- Closes the service opening in a cart's steel deck and carries a loose plastic box.
- Datum: the middle of the opening, on the deck's top. The opening is 200 mm wide and 150 mm long, with 10 mm corners.
- The deck has four M4 clinch nuts on its underside for the hatch, 143 mm to each side of the datum, 30 mm in front of it and 30 mm behind.
- A steering arm moves underneath; its screw heads come within 2.5 mm of the deck's top.
- The box is 300 mm wide and 200 mm long, and its middle lies 7 mm behind the datum. It stands on a foot of 272 x 172 mm. Its lowest rib runs round the full outline, 9 to 12 mm above the foot.
- Full, the box weighs 10 kg. When the cart brakes, it pushes forward with up to 70 N and must not slide off.
- The hatch comes off for service. Damp air, wet boxes, 20 a year.

The box's foot is larger than the opening, so the deck carries the load and the hatch needs little strength. A 2 mm sheet of 5052 aluminium is enough. It stays bare, as a sliding box would soon wear through paint. It is flat underneath, which keeps the 2.5 mm over the moving arm.

The sheet is 310 mm wide and laps the opening by 55 mm at each side, 18 in front and 15 behind. Its front edge is bent up by 90°. This lip stands 16 mm above the sheet, so it catches the box's rib at 9 to 12 mm, and its inner face leaves the box 2 mm of play.

Four 4.5 mm holes take M4 screws, 143 mm to each side of the middle. There the heads lie just outside the box's foot, which ends at 136 mm, and under its rib. The free corners are rounded at 5 mm for the hands that lift it.

The part in CadQuery (millimetres):

```python
"""Hatch."""

import cadquery as cq

SIDES = (1, -1)  # left, right
SHEET = 2
CLEAR = {3: 3.4, 4: 4.5, 5: 5.5, 6: 6.6, 8: 9}  # clearance holes
HATCH_Y = 365
HATCH_W = 310
HATCH_L = 180
HATCH_SCREWS = [(s * 143, HATCH_Y + k * 30) for s in SIDES for k in SIDES]
BIN_Y, BIN_STOP_H = 372, 18  # the hatch's front edge is turned up to stop the bin
BIN = (300, 200, 147)

half, front = HATCH_W / 2, BIN_Y - BIN[1] / 2 - HATCH_Y

hatch = (
    cq.Workplane("YZ")
    .moveTo(HATCH_L / 2, 0)
    .lineTo(front, 0)
    .tangentArcPoint((front - 2 * SHEET, 2 * SHEET), relative=False)
    .lineTo(front - 2 * SHEET, BIN_STOP_H)
    .lineTo(front - SHEET, BIN_STOP_H)
    .lineTo(front - SHEET, 2 * SHEET)
    .tangentArcPoint((front, SHEET), relative=False)
    .lineTo(HATCH_L / 2, SHEET)
    .close()
    .extrude(half, both=True)
)
hatch = hatch.edges("|Z").edges(">Y").fillet(5)
hatch = hatch.edges("|Y").edges(">Z").fillet(5)
hatch = (
    hatch.copyWorkplane(cq.Workplane("XY", origin=(0, 0, SHEET)))
    .pushPoints([(x, y - HATCH_Y) for x, y in HATCH_SCREWS])
    .hole(CLEAR[4])
)

result = hatch
```
